- The pivot on which one steered wheel of a 7-tonne amphibious boat turns.
- It sits in two knuckle plates, each 16 mm thick and bored 50 H8, with 234 mm between them. Between the plates it runs in two greased bronze bushes, 60 mm long, bored 50.02 mm when fitted. Their centres are 173 mm apart.
- A 12 mm keeper plate lies on the upper knuckle plate. It is to be joined to the pin and stops it from turning in the knuckle.
- The pin is drawn out upward for service.
- Peak load: 17 kN m of tilting moment with 13 kN of side force, from wheel weight and traction.
- Wet, gritty surroundings.
- 160 a year.

The bores fix the diameter, so tilting sets the material. The knuckle plates are 250 mm apart between centres, so each pushes with about 17 / 0.25 + 6.5 = 75 kN. The nearest bush centre is 38 mm away, which bends the pin by 2.9 kN m, or about 240 MPa at 50 mm diameter. That is too near the yield of plain structural steel, so I take hardened and tempered 42CrMo4.

The shape is a plain cylinder, faced and chamfered from bright bar, then ground centreless to 49.9 mm. This leaves 0.12 mm of play in the bushes for grease. With no shoulder it draws straight out.

Its length of 286 mm covers keeper, plates and gap, and leaves 8 mm standing out below. There a 2 mm chamfer leads it through the bushes. It is zinc plated after the keeper is welded on, but not where it runs. 42CrMo4 cracks when it is welded cold, and this weld alone keeps the pin from dropping out. So the pin's upper end and the keeper are preheated to about 300 °C, welded with low-hydrogen filler and left to cool slowly.

The part in CadQuery (millimetres):

```python
"""Kingpin."""

import cadquery as cq

PIN_PLAY = 0.1
PLATE = 12
KING_D = 50
KNUCKLE_T, KNUCKLE_LOW, KNUCKLE_HIGH = 16, 1126, 1360  # the room between the knuckle's two plates

d = KING_D
length = KNUCKLE_HIGH - KNUCKLE_LOW + 2 * KNUCKLE_T + PLATE + 8

result = (
    cq.Workplane("XY")
    .circle((d - PIN_PLAY) / 2)
    .extrude(-length)
    .faces(">Z").edges().chamfer(1)
    .faces("<Z").edges().chamfer(2)
)
```
